Coils are wound straight onto the teeth of an alternator's laminated core. This part keeps their wire off the steel and holds the end turns in place.

- Core: 40 mm long, with 18 teeth 8 mm wide between a ring of 40 mm radius and shoes whose undersides lie at radius 66.5 mm. The shoes span 16° each. Datum: the core's axis and end faces.
- The end turns rise about 7 mm beyond each end face at the shoes and must not slip outward.
- The core is bolted against metal bosses that reach out to radius 35.7 mm. Its face must stay bare there.
- A rotor's floor turns 12 mm in front of the core, and its magnets turn round the shoes at radius 71 mm; a fixed wall stands 15 mm behind the core.
- Up to 220 V in a coil, and 12 A in the main winding. Heat must pass from wire to steel.
- It must not keep burning if a coil fails.
- Quantity: 30,000 a year.

Loose liners would need 18 slots filled by hand and would leave air between wire and steel. I mould the insulation over the finished core instead. It comes out as one piece, lies tight on the steel and passes heat better. Flame-retardant PBT with glass fibre insulates and goes out by itself.

The lining is 0.95 mm thick at the middle of the stack and thins to 0.75 mm at its ends. That is the 0.55° of draft on which the two mould halves draw off. Such a thin skin fills badly from one point, so a hot tip feeds it at every second tooth.

Under each shoe stands a wall, 17 mm wide, that runs on 7 mm beyond both end faces. It holds the end turns, which are about as high, and stays more than 4 mm from the rotor's floor and 3.8 mm from its magnets.

Toward the middle the plastic stops at radius 38 mm. The bosses therefore clamp metal on metal, and the bolts cannot slacken as plastic creeps.

The part in build123d (millimetres):

```python
"""Stator insulator. Moulded over the core in one piece; drawn from the middle of the stack."""

import math
from build123d import *

def polar(r, angle, at=(0, 0)):
    return at[0] + r * math.cos(math.radians(angle)), at[1] + r * math.sin(math.radians(angle))


def circle_of(count, r, start=0, at=(0, 0)):
    return [polar(r, start + k * 360 / count, at) for k in range(count)]


CLEAR = {3: 3.4, 3.5: 3.9, 4: 4.5, 4.2: 4.6, 5: 5.5, 6: 6.6, 8: 9}  # clearance hole for each screw
SIDES = (1, -1)
WAYS = {"X": Vector(1, 0, 0), "Y": Vector(0, 1, 0), "Z": Vector(0, 0, 1)}
PLANES = {"X": Plane.YZ, "Y": Plane.XZ, "Z": Plane.XY}  # a sketch across X is drawn in (y, z), across Y in (x, z), across Z in (x, y)
STATOR_D = 140
STATOR_BORE = 50
STATOR_Y = (-96, -56)
SLOTS, TOOTH_W, YOKE_R, SHOE_R, LINER_T = 18, 8, 40, 66.5, 0.95
STATOR_BOLTS, STATOR_VENT = circle_of(3, 30.5, 90), (31, 7, 84)  # between the bolts: radius, width, degrees


def outline(corners, r=0):
    """A sketch through corners (u, v) or (u, v, radius); r rounds those that name no radius."""
    spots, ends, edges = [Vector(c[0], c[1]) for c in corners], [], []
    for k, (here, corner) in enumerate(zip(spots, corners)):
        radius = corner[2] if len(corner) > 2 else r
        if radius <= 0:
            ends.append((here, None, here))
            continue
        back, on = (spots[k - 1] - here).normalized(), (spots[(k + 1) % len(spots)] - here).normalized()
        half = math.acos(back.dot(on)) / 2
        leg = radius / math.tan(half)
        ends.append((here + back * leg, here + (back + on).normalized() * (radius / math.sin(half) - radius), here + on * leg))
    for k, (start, middle, end) in enumerate(ends):
        if (start - ends[k - 1][2]).length > 1e-6:
            edges.append(Edge.make_line(ends[k - 1][2], start))
        if middle is not None:
            edges.append(Edge.make_three_point_arc(start, middle, end))
    return Face(Wire(edges))


def oblong(u0, v0, u1, v1, r=0):
    return outline([(u0, v0), (u1, v0), (u1, v1), (u0, v1)], r)


def disc(d, at=(0, 0)):
    return Face(Wire.make_circle(d / 2, Plane(origin=(*at, 0))))


def discs(d, spots):
    return [disc(d, at) for at in spots]


def sector(r0, r1, start, end):
    inner, outer = ([polar(r, a) for a in (start, (start + end) / 2, end)] for r in (r0, r1))
    return Face(Wire([Edge.make_line(inner[0], outer[0]), Edge.make_three_point_arc(*outer), Edge.make_line(outer[2], inner[2]), Edge.make_three_point_arc(*inner[::-1])]))


def around(sketch, count, start=0):
    return [sketch.rotate(Axis.Z, start + k * 360 / count) for k in range(count)]


def laid(sketch, axis, at):
    return Pos(WAYS[axis] * at) * (PLANES[axis] * sketch)


def prisms(sketches, axis, start, end, draft=0):
    """Sketches extruded along an axis; with draft they narrow from start to end."""
    way, out = WAYS[axis] * (end - start), []
    for sketch in sketches if isinstance(sketches, list) else [sketches]:
        solid = Solid.extrude(laid(sketch, axis, start), way)
        if draft:
            walls = [f for f in solid.faces() if abs(f.normal_at().dot(WAYS[axis])) < 0.5]
            solid = solid.draft(walls, Plane(WAYS[axis] * start, z_dir=way), draft)
        out.append(solid)
    return out


def pad(sketches, axis, start, end, draft=0):
    add(prisms(sketches, axis, start, end, draft))


def pocket(sketches, axis, start, end, draft=0):
    add(prisms(sketches, axis, start, end, draft), mode=Mode.SUBTRACT)


def ridged(sketches, axis, parting, ends, draft):
    """Prisms that narrow from a parting plane to each of two ends."""
    return [solid for end in ends for solid in prisms(sketches, axis, parting, end, draft)]


def make_stator_core():
    r, wide, span = STATOR_VENT
    vent = sector(r - wide / 2, r + wide / 2, -span / 2, span / 2) + discs(wide, [polar(r, s * span / 2) for s in SIDES])
    with BuildPart() as p:
        pad([disc(2 * YOKE_R), *around(oblong(YOKE_R - 2, -TOOTH_W / 2, SHOE_R + 1, TOOTH_W / 2), SLOTS), *around(sector(SHOE_R, STATOR_D / 2, -8, 8), SLOTS)], "Y", *STATOR_Y)
        pocket([disc(STATOR_BORE), *discs(CLEAR[6], STATOR_BOLTS), *around(vent.face(), len(STATOR_BOLTS), 30)], "Y", *STATOR_Y)
    return p.part


def stator_star(by, reach):
    """Yoke and teeth, grown by so much."""
    return (disc(2 * (YOKE_R + by)) + around(oblong(YOKE_R - 2, -TOOTH_W / 2 - by, reach, TOOTH_W / 2 + by), SLOTS)).face()


half, taper = (STATOR_Y[1] - STATOR_Y[0]) / 2, 0.55
with BuildPart() as p:
    add(ridged(stator_star(LINER_T, SHOE_R - 1), "Y", 0, [s * (half + LINER_T) for s in SIDES], taper))
    add(ridged(around(oblong(SHOE_R - 1.8, -8.5, SHOE_R + 0.4, 8.5), SLOTS), "Y", 0, [s * (half + 7) for s in SIDES], taper))
    add(Pos(0, -sum(STATOR_Y) / 2) * make_stator_core(), mode=Mode.SUBTRACT)
    pocket(disc(2 * YOKE_R - 4), "Y", -half - 7, half + 7)

result = p.part
```
